This thin board is glued on the front of a lute's neck, under the strings. Datum: the neck's front face, at the body joint.

The face is 226 mm long, 77.2 mm wide at the joint and 58 mm at the nut. At the joint the soundboard's surface is 2 mm above the face, and the two must be flush. The strings' undersides run 4.2 mm above the face at the nut and 5.6 to 6.1 mm at the joint.

Eight frets of 0.9 mm nylon line are tied round neck and board. The first lies 34 mm from the nut, where strings should clear it by about half a millimetre. The eighth lies 0.4 mm from the joint, where they should clear it by 2 to 4 mm, and its loop must not slip along the narrowing neck. Behind the face the joint slants toward the nut, 1.1 mm for each millimetre of depth (48° from square), so this loop must lean toward the nut as it goes back, by about 1 mm per millimetre. Fingers slide over the edges all day. We need 200 a year.

The board's slope sets the playing height. It must be 2 mm thick at the joint to meet the soundboard. If it stayed at 2 mm, the strings would clear the first fret by about 1.5 mm, three times what is asked. So it rises evenly to 3.2 mm at the nut, which brings that down to 0.50 to 0.57 mm. At the eighth fret the clearance is 2.7 to 3.2 mm.

I use maple, routed from thin stock held flat on tape, because a vise would bow a piece this thin. The outline follows the neck exactly. The long upper edges are rounded at 1.5 mm, for the fingers and so that the fret line bends without a kink.

Near the joint a 1 mm round notch crosses each rounded edge. The eighth fret's line drops into the two notches and can't creep toward the narrow end.

CAD program (CadQuery, mm):

```python
"""Fingerboard. Z = 0 is the neck's front face; Y runs toward the nut from the lute's tail, so the body joint lies at Y = 466.6."""

import cadquery as cq
from math import copysign, cos, radians, sin

STRING_L, BRIDGE_Y = 609.6, 83
NUT_Y = BRIDGE_Y + STRING_L
FRET_D = 0.9
TIED = range(1, 9)
LAST_LEAN, NOTCH_D = 1, 1  # the last loop slants with the neck joint; a notch in each edge of the fingerboard keeps it from slipping
NECK_L = 226
JOINT_Y = NUT_Y - NECK_L
BOARD_T = 2
NUT_HALF, JOINT_HALF, FINGER_EDGE = 29, 38.6, 1.5
FINGER_T = 3.2  # the fingerboard at the nut; it is planed down to the soundboard, and this slope sets the action


def fret_y(n):
    return BRIDGE_Y + STRING_L / 2 ** (n / 12)


def finger_top(y):
    return BOARD_T + (FINGER_T - BOARD_T) * (y - JOINT_Y) / NECK_L


def neck_half(y):
    return JOINT_HALF + (NUT_HALF - JOINT_HALF) * (y - JOINT_Y) / (NUT_Y - JOINT_Y)


def loop_point(angle, out):
    """A point of the last fret's loop, out from the wood, where it goes round the fingerboard's edge."""
    y, normal = fret_y(TIED[-1]), cq.Vector(sin(radians(angle)), 0, -cos(radians(angle)))
    for _ in range(8):
        centre = cq.Vector(copysign(neck_half(y) - FINGER_EDGE, angle), y, finger_top(y) - FINGER_EDGE)
        point = centre + normal * (FINGER_EDGE + out)
        y = fret_y(TIED[-1]) + LAST_LEAN * (BOARD_T + FRET_D / 2 - point.z)
    return point


def notch_out(angle):
    """A notch runs straight across the fingerboard's rounded edge, and its axis touches the middle of it."""
    return FINGER_EDGE / cos(radians(abs(angle) - 135)) - FINGER_EDGE


NOTCHES = [[loop_point(side * angle, notch_out(angle)) for angle in (178, 92)] for side in (-1, 1)]

side_profile = (
    cq.Workplane("YZ")
    .polyline([(JOINT_Y, 0), (NUT_Y, 0), (NUT_Y, FINGER_T), (JOINT_Y, BOARD_T)])
    .close()
    .extrude(2 * JOINT_HALF, both=True)
)

board = (
    cq.Workplane("XY")
    .polyline([(-JOINT_HALF, JOINT_Y), (JOINT_HALF, JOINT_Y), (NUT_HALF, NUT_Y), (-NUT_HALF, NUT_Y)])
    .close()
    .extrude(2 * FINGER_T)
    .intersect(side_profile)
    .faces(">Z")
    .edges("not |X")
    .fillet(FINGER_EDGE)
)

for a, b in NOTCHES:
    notch = (
        cq.Workplane(cq.Plane(origin=(a + b) * 0.5, normal=b - a))
        .circle(NOTCH_D / 2)
        .extrude((b - a).Length, both=True)
    )
    board = board.cut(notch)

result = board
```
